- Mounts a 10 inch touch screen on the sensor post of a driverless forklift.
- Datum: the post's flat face, at the height of the screen's centre.
- Post: 70 mm wide. It offers two M4 threads on its centre line, 12 and 48 mm above the datum.
- Screen: 256 x 160 mm, 1.2 kg, VESA 100 pattern with M4 threads.
- The screen's cable leaves the post 12 mm below the datum, through a grommet 21 mm across.
- The screen's screws must be reachable from behind with a hex key, while the part is on the post.
- Load: a push of 200 N at the screen's side edge, and vibration from driving.
- 200 a year.

Reach for the hex key shapes this part. The VESA holes lie 50 mm from the centre line and the post ends at 35, so a key can pass beside the post if the screen stands off it.

A hat section does that: a 52 mm web on the post, two legs, and two feet whose front faces stand 34 mm out. I cut it from 3 mm S235 and make four bends, all with a 3 mm inner radius, so one tool serves.

The height of 124 mm puts 12 mm of metal beyond the VESA holes. A 200 N push at the screen's edge loads one foot with about 356 N, 25.5 mm from its leg. Over a section modulus of 186 mm³ that is 49 MPa.

The web has two 4.5 mm holes for the post's screws and a 23 mm hole that clears the grommet. Each foot has two 4.5 mm holes.

CAD program (build123d, mm):

```python
"""Screen arm."""

import math
from build123d import *

SCREEN_Z, SCREEN_ARM, VESA = 1385, 34, 100
VESA_HOLES = [(s * VESA / 2, t * VESA / 2) for s in (1, -1) for t in (1, -1)]
SCREEN_ARM_SCREWS = [(0, SCREEN_Z + 12), (0, SCREEN_Z + 48)]
CLEAR = {3: 3.4, 4: 4.5, 5: 5.5, 6: 6.6, 8: 9, 10: 11, 12: 13.5, 16: 17.5, 20: 22}
CUT = Mode.SUBTRACT
AHEAD = (0, 1, 0)
BACK = (0, -1, 0)


def sin(a):
    return math.sin(math.radians(a))


def cos(a):
    return math.cos(math.radians(a))


def tan(a):
    return sin(a) / cos(a)


def both_sides(half):
    """A right half, followed by its mirror image run backwards."""
    return [*half, *((-c[0], *c[1:]) for c in reversed(half))]


def bend_at(before, corner, after, radius):
    """Start, middle and end of the arc that rounds a corner."""
    a, b = (before - corner).normalized(), (after - corner).normalized()
    half = a.get_angle(b) / 2
    return corner + a * (radius / tan(half)), corner + (a + b).normalized() * (radius / sin(half) - radius), corner + b * (radius / tan(half))


def rounded(points, radii, closed):
    """Lines through the points, with an arc at each that has a radius."""
    stops = [bend_at(points[k - 1], p, points[(k + 1) % len(points)], r) if r else (p,) for k, (p, r) in enumerate(zip(points, radii))]
    edges = []
    for here, there in zip(stops, stops[1:] + [stops[0] if closed else None]):
        if len(here) == 3:
            edges.append(Edge.make_three_point_arc(*here))
        if there and (there[0] - here[-1]).length > 1e-6:
            edges.append(Edge.make_line(here[-1], there[0]))
    return Wire(edges)


def outline(corners, mode=Mode.ADD):
    """Sketches a polygon of (x, y) or (x, y, corner radius)."""
    add(Face(rounded([Vector(*c[:2]) for c in corners], [c[2] if len(c) > 2 else 0 for c in corners], True)), mode=mode)


def shifted(corners, by):
    """The path that runs beside another, to its left."""
    points = [Vector(*c[:2]) for c in corners]
    ways = [(b - a).normalized() for a, b in zip(points, points[1:])]
    out = []
    for corner, point, a, b in zip(corners, points, ways[:1] + ways, ways + ways[-1:]):
        moved = point + Vector(-a.Y - b.Y, a.X + b.X) * (by / (1 + a.dot(b)))
        out.append((moved.X, moved.Y, corner[2] - by * math.copysign(1, a.cross(b).Z) if len(corner) > 2 and corner[2] else 0))
    return out


def strip(corners, thickness):
    """Sketches the section of a bent strip that lies left of the path."""
    outline([*corners, *reversed(shifted(corners, thickness))])


def rod(d, at, way, length, mode=Mode.ADD):
    add(Solid.make_cylinder(d / 2, length, Plane(at, z_dir=way)), mode=mode)


GROMMET_HOLE = 16

with BuildPart() as part:
    with BuildSketch():
        strip(both_sides([(VESA / 2 + 12, -SCREEN_ARM + 3), (26, -SCREEN_ARM + 3, 3), (26, 0, 6)]), 3)
    extrude(amount=VESA / 2 + 12, both=True)
    for x, z in SCREEN_ARM_SCREWS:
        rod(CLEAR[4], (x, 0, z - SCREEN_Z), BACK, 3, CUT)
    rod(GROMMET_HOLE + 7, (0, 0, -12), BACK, 3, CUT)
    for x, z in VESA_HOLES:  # VESA 100
        rod(CLEAR[4], (x, -SCREEN_ARM, z), AHEAD, 3, CUT)

result = part.part
```
